A stack of lens holders in a sliding barrel has to be clamped from behind. The same piece takes the front end of the return spring. Datum: the barrel's rear end, heights forward.

- Barrel: M24 x 0.5 inside thread to 2.9, relief to 4.0. Its rear end lands on a stop, and the clamping piece must not.
- Last holder: rear face at 3.5, a ring from 17.5 to 19.7 mm in diameter.
- Last lens: convex rear face, radius 15.88, vertex at 2.66; must not be touched.
- Spring: 19 mm outside, 0.9 mm wire; front end at 1.7; 4.3 to 5.1 N.
- Light: 13 mm beam on the axis; reflections unwelcome.
- Thrust from the stack: 50 N when the objective's tip is hit.
- Tightened from the rear, then locked. 3,000 a year.

Clamping and spring seat fit in one threaded ring, turned from brass and blackened. It is 3 mm long and sits 0.5 mm inside the barrel, so the barrel's end lands first.

Its front face presses only on the holder's outer ring. The 16 mm bore passes the beam with 1.5 mm to spare all round and lets the last lens bulge into it untouched.

The rear has a 19.8 mm pocket, 1.2 mm deep, which keeps the spring central. The 1.8 mm of metal ahead of it takes the spring's push and the stack's thrust. About 2 mm of full thread is engaged, enough for 50 N at under 1 MPa of shear.

Two notches across the rear face, 1.6 mm wide and 0.8 mm deep, take a spanner. Lacquer locks the thread.

The part in FreeCAD (millimetres):

```python
"""Retaining ring. Its origin is in its rear face, 0.5 mm ahead of the barrel's rear end; Z points forward."""

import FreeCAD as App
import Part
from FreeCAD import Vector

LEAD_IN = 0.35
NOTCH_W, NOTCH_DEPTH = 1.6, 0.8  # for a ring spanner
SLEEVE_D = 33.5
RING_THREAD = 24
RING_L = 3
RING_BORE = 16
RING_SEAT = 1.2
SPRING_D = 19
SPRING_PLAY = 0.8


def turned(outside, inside):
    """The solid between two contours that run the same way along the axis."""
    points = [Vector(d / 2, 0, z) for d, z in outside + inside[::-1]]
    profile = Part.Face(Part.makePolygon(points + points[:1]))
    return profile.revolve(Vector(0, 0, 0), Vector(0, 0, 1), 360)


def threaded_outside(d, length):
    return [(d - 2 * LEAD_IN, 0), (d, LEAD_IN), (d, length - LEAD_IN), (d - 2 * LEAD_IN, length)]


POCKET_D = SPRING_D + SPRING_PLAY
RING_INSIDE = [(POCKET_D, 0), (POCKET_D, RING_SEAT), (RING_BORE, RING_SEAT), (RING_BORE, RING_L)]
blank = turned(threaded_outside(RING_THREAD, RING_L), RING_INSIDE)
z = 0

notch = Part.makeBox(SLEEVE_D, NOTCH_W, 2 * NOTCH_DEPTH,
                     Vector(-SLEEVE_D / 2, -NOTCH_W / 2, z - NOTCH_DEPTH))

result = blank.cut(notch)
Part.show(result)
```
